Carcass of a fan module that slides into a chassis bay; air enters through its floor, whose outside lies 100 mm behind the module's front. Heights are from the front's lower edge, x from its centreline. Fans at heights 161, 282, 403 and 524 stand on clinched standoffs (7.1 mm, 105 mm square). Behind each, four flaps shut over areas 23 × 89 mm at x ±12 and ±44, and a 3 mm peg enters 52 mm above centre. Board standoffs (4.2 mm): x ±31, height 29; x ±24, height 90. At height 29 come a 52 × 12 mm plug and 6 mm guide pins at x ±55.5. Bay grooves take runners 9 × 3 mm, crests 577 mm apart, 80 mm apart below and 50 above. A cover, 129 mm inside its 1 mm flanges, reaches 34 mm back; its M3 screws sit 28 mm back, heights 61.5 to 541.5 by 120. A neighbour's seal must ride over its left flange. Handles pull 300 N. Fingers must not reach the blades. 4,000 yearly.

One blank of 1 mm galvanised steel, turret punched and bent, does the whole job. Behind each flap lies a band of 4 × 15 square holes of 5 mm at 6 mm pitch. That keeps fingers out and gives each fan 60 cm² of inlet.

The box is 128.4 mm wide, 0.3 mm a side inside the cover. Its end walls are wider at the top and lock into slits in the side walls, so nothing is welded. The side walls rise 79 mm and end 13 mm inside the cover's flanges. There the M3 threads are tapped in drawn collars, which give 2.1 mm of thread in 1 mm sheet.

The runners are embossed 3 mm high with sloped ends, which lead them into the grooves. The guide slots are 6.4 mm wide but 9 mm tall: the pins set the body sideways only, and the runners set its height. A sloped bead on the left wall, 1.3 mm high, comes level with the cover's flange and lifts the neighbour's seal over its edge.

The part in FreeCAD (millimetres):

```python
"""Body. Origin on the outside of the floor, level with the face's lower edge; the walls rise along z."""

import math

import FreeCAD as App
import Part
from FreeCAD import Vector

T, BEND_R = 1, 1
BEND = T + BEND_R
EDGE_BREAK = 0.2  # vents are rolled in where the punch enters, outlines are brushed on both sides
FACE_W, FACE_H, FACE_R = 131, 603, 3
FLANGE = 34
FAN_HOLES = 105
FAN_FIRST, FAN_PITCH = 161, 121
FAN_ZS = [FAN_FIRST + i * FAN_PITCH for i in range(4)]
FAN_SEATS = [(i * FAN_HOLES / 2, z + j * FAN_HOLES / 2) for z in FAN_ZS for i in (-1, 1) for j in (-1, 1)]
FAN_STANDOFF_D = 7.1
PEG_HOLE = 3.6
PEG_Y = 52
DEPTH, BODY_END, NEST_PLAY = 100, 16, 0.3
BODY_W, BODY_L = FACE_W - 2 * (T + NEST_PLAY), FACE_H - 2 * BODY_END
SIDE_H, END_H, CORNER_CUT, CORNER_GAP = 79, 98, 4, 0.3
LAP, SLIT, SIDE_OVER = 6, T + 2 * CORNER_GAP, 2  # the wider top of each end wall locks in slits of the side walls
GUARD_HOLE, GUARD_PITCH, GUARD_COUNT = 5, 6, (4, 15)  # a band of square holes behind each flap
GUARD_XS = [side * x for side in (-1, 1) for x in (12, 44)]
RIB_L, RIB_W, RIB_H, RIB_AT = 74, 3, 3, 53  # guide ribs for the bay's tracks
RIB_X = {-1: 40, 1: 25}  # bottom and top differ, which keys the tray
BEAD_L, BEAD_W, BEAD_H, BEAD_Y = 560, 2, T + NEST_PLAY, FLANGE + 2.8  # it lifts the neighbour's gasket over the left flange's edge
COLLAR_H = 1.1  # drawn and tapped M3
WALL_SCREW_Y = 28
WALL_SCREW_PITCH = 120
WALL_SCREWS = [(WALL_SCREW_Y, FACE_H / 2 + i * WALL_SCREW_PITCH) for i in range(-2, 3)]
STANDOFF_D = 4.2
BOARD_Z = 58
BOARD_HOLES = [(-31, -29), (-24, 32), (31, -29), (24, 32)]
PLUG_AT = (0, -29)
PLUG_WINDOW = (53, 13)
PLUG_Z = BOARD_Z + PLUG_AT[1]
GUIDE_SLOT = (9, 6.4)  # upright: the pins set the tray sideways, the ribs in height
GUIDES = [(x, PLUG_Z) for x in (-55.5, 55.5)]
CENTER = Vector(0, FACE_H / 2, 0)
X, Y, Z = Vector(1, 0, 0), Vector(0, 1, 0), Vector(0, 0, 1)


def block(width, length, height, x=0, y=0, z=0):
    """A box centred on x and y that rises from z."""
    return Part.makeBox(width, length, height, Vector(x - width / 2, y - length / 2, z))


def wall(height, length):
    """A bend and its wall, length along y: it leaves the sheet (z = 0 to T) at x = 0 and rises."""
    s = math.sqrt(0.5)

    def at(x, z):
        return Vector(x, -length / 2, z)

    outline = [
        Part.Arc(at(0, 0), at(BEND * s, BEND - BEND * s), at(BEND, BEND)),
        Part.LineSegment(at(BEND, BEND), at(BEND, height)),
        Part.LineSegment(at(BEND, height), at(BEND_R, height)),
        Part.LineSegment(at(BEND_R, height), at(BEND_R, BEND)),
        Part.Arc(at(BEND_R, BEND), at(BEND_R * s, BEND - BEND_R * s), at(0, T)),
        Part.LineSegment(at(0, T), at(0, 0)),
    ]
    return Part.Face(Part.Wire([curve.toShape() for curve in outline])).extrude(Vector(0, length, 0))


def cut_edges(sheet):
    """The edges of a sheet's cut faces, which are its narrow ones, but for those across its thickness."""
    cut = [face for face in sheet.Faces if 2 * face.Area < T * face.OuterWire.Length]
    return [edge for face in cut for edge in face.Edges if abs(edge.Length - T) > 1e-4]


def slot(length, width, height):
    r, y = width / 2, (length - width) / 2
    outline = [
        Part.LineSegment(Vector(r, -y, 0), Vector(r, y, 0)),
        Part.Arc(Vector(r, y, 0), Vector(0, y + r, 0), Vector(-r, y, 0)),
        Part.LineSegment(Vector(-r, y, 0), Vector(-r, -y, 0)),
        Part.Arc(Vector(-r, -y, 0), Vector(0, -y - r, 0), Vector(r, -y, 0)),
    ]
    return Part.Face(Part.Wire([curve.toShape() for curve in outline])).extrude(Vector(0, 0, height))


def rib(length, width, height):
    top, y = width / 2, (length - width) / 2
    foot = top + height
    section = Part.makePolygon(
        [
            Vector(-foot, -y, 0),
            Vector(foot, -y, 0),
            Vector(top, -y, height),
            Vector(-top, -y, height),
            Vector(-foot, -y, 0),
        ]
    )
    middle = Part.Face(section).extrude(Vector(0, 2 * y, 0))
    end = Part.makeCone(foot, top, height, Vector(0, y, 0), Z, 180)
    return middle.fuse([end, end.rotated(Vector(), Z, 180)]).removeSplitter()


def with_grilles(sheet, size, places):
    """The sheet with a field of square holes at each fan, their edges broken at z = 0."""
    r = size / 2
    wide = r + 2 * EDGE_BREAK
    entry = Part.makeWedge(-wide, -EDGE_BREAK, -wide, -r, -r, wide, EDGE_BREAK, wide, r, r)
    punch = entry.rotated(Vector(), X, 90).fuse(block(size, size, T, z=EDGE_BREAK))
    punches = [punch.Solids[0].translated(Vector(x, z + y, 0)) for z in FAN_ZS for x, y in places]
    return sheet.cut(Part.makeCompound(punches))


def floor_holes():
    return [(STANDOFF_D, [(x, BOARD_Z + y) for x, y in BOARD_HOLES]), (FAN_STANDOFF_D, FAN_SEATS), (PEG_HOLE, [(0, z + PEG_Y) for z in FAN_ZS])]


end_wall = wall(END_H, BODY_W)
top_corners = [e for e in end_wall.Edges if abs(e.CenterOfMass.z - END_H) < 1e-4 and abs(e.Length - T) < 1e-4]
end_wall = end_wall.makeFillet(FACE_R, top_corners)
end_wall = end_wall.cut(
    [block(2 * BEND, 2 * (T + CORNER_GAP), SIDE_H - LAP, y=y) for y in (-BODY_W / 2, BODY_W / 2)]
)
side_wall = wall(SIDE_H, BODY_L + 2 * SIDE_OVER).cut(
    [
        block(2 * BEND, SLIT, LAP + CORNER_GAP, y=y, z=SIDE_H - LAP - CORNER_GAP)
        for y in (-(BODY_L - T) / 2, (BODY_L - T) / 2)
    ]
)

corners = [
    block(2 * CORNER_CUT, 2 * CORNER_CUT, 2 * CORNER_CUT, i * BODY_W / 2, FACE_H / 2 + j * BODY_L / 2, -CORNER_CUT)
    for i in (-1, 1)
    for j in (-1, 1)
]
part = block(BODY_W - 2 * BEND, BODY_L - 2 * BEND, T, y=FACE_H / 2).cut(corners)
walls = []
for bent, reach, angles in ((side_wall, BODY_W / 2 - BEND, (0, 180)), (end_wall, BODY_L / 2 - BEND, (90, 270))):
    for angle in angles:
        placed = bent.translated(Vector(reach, 0, 0)).rotated(Vector(), Z, angle).translated(CENTER)
        walls.append(placed.cut(corners))
part = part.fuse(walls).removeSplitter()

window = block(*PLUG_WINDOW, T, y=PLUG_Z)
window = window.makeFillet(T, [e for e in window.Edges if abs(e.Length - T) < 1e-4])
part = part.cut([window] + [slot(*GUIDE_SLOT, T).translated(Vector(x, y, 0)) for x, y in GUIDES])
part = part.makeChamfer(EDGE_BREAK, cut_edges(part))

for side in (-1, 1):
    screws = [Vector(side * BODY_W / 2, z, DEPTH - y) for y, z in WALL_SCREWS]
    inwards = Vector(-side, 0, 0)
    part = part.fuse([Part.makeCylinder((3 + T) / 2, T + COLLAR_H, at, inwards) for at in screws])
    part = part.cut([Part.makeCylinder(3 / 2, T + COLLAR_H, at, inwards) for at in screws])  # M3
part = part.removeSplitter()

for inward in (0, T):
    pressed = [
        rib(RIB_L, RIB_W, RIB_H)
        .rotated(Vector(), X, -90 * end)
        .translated(Vector(side * x, FACE_H / 2 + end * (BODY_L / 2 - inward), RIB_AT))
        for end, x in RIB_X.items()
        for side in (-1, 1)
    ]
    pressed.append(
        rib(BEAD_L, BEAD_W, BEAD_H)
        .rotated(Vector(), Y, -90)
        .translated(Vector(inward - BODY_W / 2, FACE_H / 2, DEPTH - BEAD_Y))
    )
    part = part.cut(pressed) if inward else part.fuse(pressed)

for d, places in floor_holes():
    part = part.cut([Part.makeCylinder(d / 2, T, Vector(x, y, 0)) for x, y in places])

guard = [
    (x + (i - (GUARD_COUNT[0] - 1) / 2) * GUARD_PITCH, (j - (GUARD_COUNT[1] - 1) / 2) * GUARD_PITCH)
    for x in GUARD_XS
    for i in range(GUARD_COUNT[0])
    for j in range(GUARD_COUNT[1])
]

result = with_grilles(part, GUARD_HOLE, guard)
Part.show(result)
```
